Needed: the end piece of a quadcopter's arm, which joins the arm tube to the motor below it and houses the speed controller. Origin where the motor's axis crosses the tube's; x points outward, z up, mm.
- Tube: carbon, ground to 29.90–29.95 outside for a 30 seat, ending at x = −50, with a 3.1 key hole underneath at x = −62.
- A separate cap grips the tube's upper half from x = −90 to −53, by M3 screws at x = −78 and −65, y = ±19.3.
- Motor mount: flat face at z = −7, spigot 84.9 across and 1.5 high, M3 threads at radius 37, at 45° to x.
- Controller: 54 × 34 × 11.5, M3 ears at (0, ±22), 9.5 below its top. Its heat leaves through the top, by a thermal pad that these heights include.
- Its 15.6 × 8.2 plug must pass out into the tube.
- Navigation light, 18 across the arm by 7, seen from above at x = 34.5.
- Thrust 88 N upward, torque 3.5 N m. Drizzle. 120 a year.

Thrust bends the neck with only 88 N × 46 mm = 4 N m, so heat and fit decide more than strength. I mill the housing from a 6061 block: it conducts the controller's heat, takes threads and needs no tool.

The body is a cup, 89 mm across with 3 mm walls, open below. The controller hangs from two posts with its top against the 2.5 mm roof. Ten fins, 2 mm high, stand on the roof above it.

The mount's spigot centres in an 85 mm bore. Four M3 screws come down from the top through columns left in the cup's wall.

The tube lies in a 40 mm seat. Most of that is a half shell for the cap, with threaded ears; the last 3 mm are a closed ring. An M3 screw from below enters the tube's key hole, so the arm can neither turn nor pull out if the grip slackens.

A 20 by 13 mm oval way beyond the tube's end passes the plug, and then takes a slit rubber bush round the leads.

The part in CadQuery (millimetres):

```python
"""Motor housing."""

import math
import cadquery as cq

CLEAR = {3: 3.4, 4: 4.5, 5: 5.5}
PITCH = {3: 0.5, 4: 0.7, 5: 0.8, 8: 1.25}
LEAD = 0.5  # lead-in chamfer of seats and spigots
BLEND = 5.2  # inside corners of milled outlines
CLAMP_GAP = 0.3
TUBE_D = 30
KEY_AT = 28
KEY_SEAT = (6, 0.3)
POD_D, POD_TOP, POD_FOOT, POD_ROOM_D, POD_CEILING = 89, 14, -7, 83, 11.5
NECK_X, NECK_D, MOUTH_X, RING_X, TUBE_END_X = -46, 35, -90, -53, -50
POD_WAY = (20, 13)
POD_WAY_Z = 2
POD_WAY_LEN = 11
CAP_SCREW_X = (-78, -65)
CAP_SCREW_Y = 19.3
CAP_EAR_R = 4.2
CAP_EAR_T = 6
SCALLOP_R = 3.2
POD_SCREW_R, POD_BOSS_R, PILOT_D, PILOT_T = 37, 4.5, 85, 1.5
FINS, FIN_PITCH, FIN_T, FIN_LEN, FIN_H, FIN_X = 10, 5.5, 2, 28, 2, 1.5
LIGHT_X, LIGHT = 34.5, (18, 7)
ESC_EAR_Y = 22
ESC_BOSS_Z = 2
OUT = (1, 0, 0)


def polar(r, angle):
    return r * math.cos(math.radians(angle)), r * math.sin(math.radians(angle))


def circle_of(r, count, start=0):
    return [polar(r, start + 360 * k / count) for k in range(count)]


def toward(a, b, distance):
    """The point at that distance from a on the way to b."""
    f = distance / math.dist(a, b)
    return a[0] + f * (b[0] - a[0]), a[1] + f * (b[1] - a[1])


def level(z):
    return cq.Workplane("XY", origin=(0, 0, z))


def across(x):
    return cq.Workplane("YZ", origin=(x, 0, 0))


def bores(points, d, z, depth):
    """Upright holes from height z; a negative depth goes down."""
    return level(z).pushPoints(points).circle(d / 2).extrude(depth)


POD_KEY_X = MOUTH_X + KEY_AT
CAP_SCREWS = [(x, y) for x in CAP_SCREW_X for y in (CAP_SCREW_Y, -CAP_SCREW_Y)]
POD_SCREWS = circle_of(POD_SCREW_R, 4, 45)
ESC_SCREWS = [(0, ESC_EAR_Y), (0, -ESC_EAR_Y)]


def neck_section():
    length = NECK_X - MOUTH_X
    return (
        across(MOUTH_X)
        .circle(NECK_D / 2)
        .extrude(length)
        .union(across(MOUTH_X).rect(2 * NECK_D, 2 * CAP_EAR_T).extrude(length))
        .edges("|X")
        .filter(lambda e: abs(e.Center().y) < NECK_D / 2)
        .fillet(BLEND)
    )


def neck_plan(end, half=NECK_D / 2):
    """The tube socket from above, with two screw ears a side."""
    ear_1, ear_2 = [(x, CAP_SCREW_Y) for x in CAP_SCREW_X]
    reach = CAP_EAR_R + SCALLOP_R
    side_y = half + SCALLOP_R
    side_dx = math.sqrt(reach**2 - (side_y - CAP_SCREW_Y) ** 2)
    gap = (ear_2[0] - ear_1[0]) / 2

    # centres of the scallops before, between and after the ears
    before = (ear_1[0] - side_dx, side_y)
    between = (ear_1[0] + gap, CAP_SCREW_Y + math.sqrt(reach**2 - gap**2))
    after = (ear_2[0] + side_dx, side_y)

    return (
        cq.Workplane("XY")
        .moveTo(MOUTH_X, 0)
        .lineTo(MOUTH_X, half)
        .lineTo(before[0], half)
        .tangentArcPoint(toward(ear_1, before, CAP_EAR_R), relative=False)
        .tangentArcPoint(toward(ear_1, between, CAP_EAR_R), relative=False)
        .tangentArcPoint(toward(ear_2, between, CAP_EAR_R), relative=False)
        .tangentArcPoint(toward(ear_2, after, CAP_EAR_R), relative=False)
        .tangentArcPoint((after[0], half), relative=False)
        .lineTo(end, half)
        .lineTo(end, 0)
        .close()
        .extrude(NECK_D, both=True)
        .mirror("XZ", union=True)
    )


def pod_body():
    height = POD_TOP - POD_FOOT
    return (
        level(POD_FOOT)
        .circle(POD_D / 2)
        .extrude(height)
        .union(level(POD_FOOT).center(NECK_X / 2, 0).rect(-NECK_X, NECK_D).extrude(height))
        .edges("|Z")
        .filter(lambda e: -POD_D / 2 < e.Center().x < 0)
        .fillet(BLEND)
    )


def pod_room():
    """The controller's room, rounded where it runs out beside the screw bosses."""
    r = POD_ROOM_D / 2
    boss_r = POD_BOSS_R + 0.25
    mid_r = r - BLEND
    turn = math.degrees(
        math.acos(
            (mid_r**2 + POD_SCREW_R**2 - (boss_r + BLEND) ** 2) / (2 * mid_r * POD_SCREW_R)
        )
    )
    room = level(POD_FOOT).moveTo(*polar(r, turn - 45))
    for angle in (45, 135, 225, 315):
        screw = polar(POD_SCREW_R, angle)
        room = (
            room.threePointArc(polar(r, angle - 45), polar(r, angle - turn))
            .tangentArcPoint(toward(screw, polar(mid_r, angle - turn), boss_r), relative=False)
            .tangentArcPoint(toward(screw, polar(mid_r, angle + turn), boss_r), relative=False)
            .tangentArcPoint(polar(r, angle + turn), relative=False)
        )
    return room.close().extrude(POD_CEILING - POD_FOOT)


# tube socket, open above for the clamp cap
clamp = (
    cq.Workplane("XY")
    .box(RING_X - MOUTH_X, 2 * NECK_D, NECK_D + CLAMP_GAP, centered=(False, True, False))
    .translate((MOUTH_X, 0, -CLAMP_GAP))
)
part = neck_section().intersect(neck_plan(NECK_X)).cut(clamp)

# pod with its cooling fins
fins = (
    level(POD_TOP)
    .center(FIN_X, 0)
    .rarray(FIN_PITCH, 1, FINS, 1)
    .rect(FIN_T, FIN_LEN)
    .extrude(FIN_H)
)
part = part.union(pod_body()).union(fins)

# the controller's room and the seat of the lid
part = (
    part.cut(pod_room())
    .cut(level(POD_FOOT).circle(PILOT_D / 2).extrude(PILOT_T + 0.2))
    .cut(
        cq.Workplane(
            obj=cq.Solid.makeCone(
                PILOT_D / 2 + LEAD, PILOT_D / 2, LEAD, cq.Vector(0, 0, POD_FOOT), cq.Vector(0, 0, 1)
            )
        )
    )
)

# controller bosses, with blind threads drilled three pitches deeper
part = (
    part.union(bores(ESC_SCREWS, 7, ESC_BOSS_Z, POD_CEILING - ESC_BOSS_Z))
    .cut(bores(ESC_SCREWS, 3, ESC_BOSS_Z, 7))
    .cut(bores(ESC_SCREWS, 3 - PITCH[3], ESC_BOSS_Z, 7 + 3 * PITCH[3]))
)

# lid and cap screws
part = part.cut(bores(POD_SCREWS, CLEAR[3], POD_TOP, POD_FOOT - POD_TOP))
part = part.cut(bores(CAP_SCREWS, 3, 0, -NECK_D))

# light window
part = part.cut(
    level(POD_CEILING).center(LIGHT_X, 0).slot2D(*LIGHT, 90).extrude(POD_TOP - POD_CEILING)
)

# tube seat and the cable way behind it
part = (
    part.cut(across(MOUTH_X).circle(TUBE_D / 2).extrude(TUBE_END_X - MOUTH_X))
    .cut(
        cq.Workplane(
            obj=cq.Solid.makeCone(
                TUBE_D / 2 + LEAD, TUBE_D / 2, LEAD, cq.Vector(MOUTH_X, 0, 0), cq.Vector(*OUT)
            )
        )
    )
    .cut(across(TUBE_END_X).center(0, POD_WAY_Z).slot2D(*POD_WAY).extrude(POD_WAY_LEN))
)

# for the screw that clocks the tube, in the underside of the barrel
part = part.cut(
    bores([(POD_KEY_X, 0)], KEY_SEAT[0], KEY_SEAT[1] - NECK_D / 2, -NECK_D / 2)
).cut(bores([(POD_KEY_X, 0)], 3, 0, -NECK_D))

result = part
```
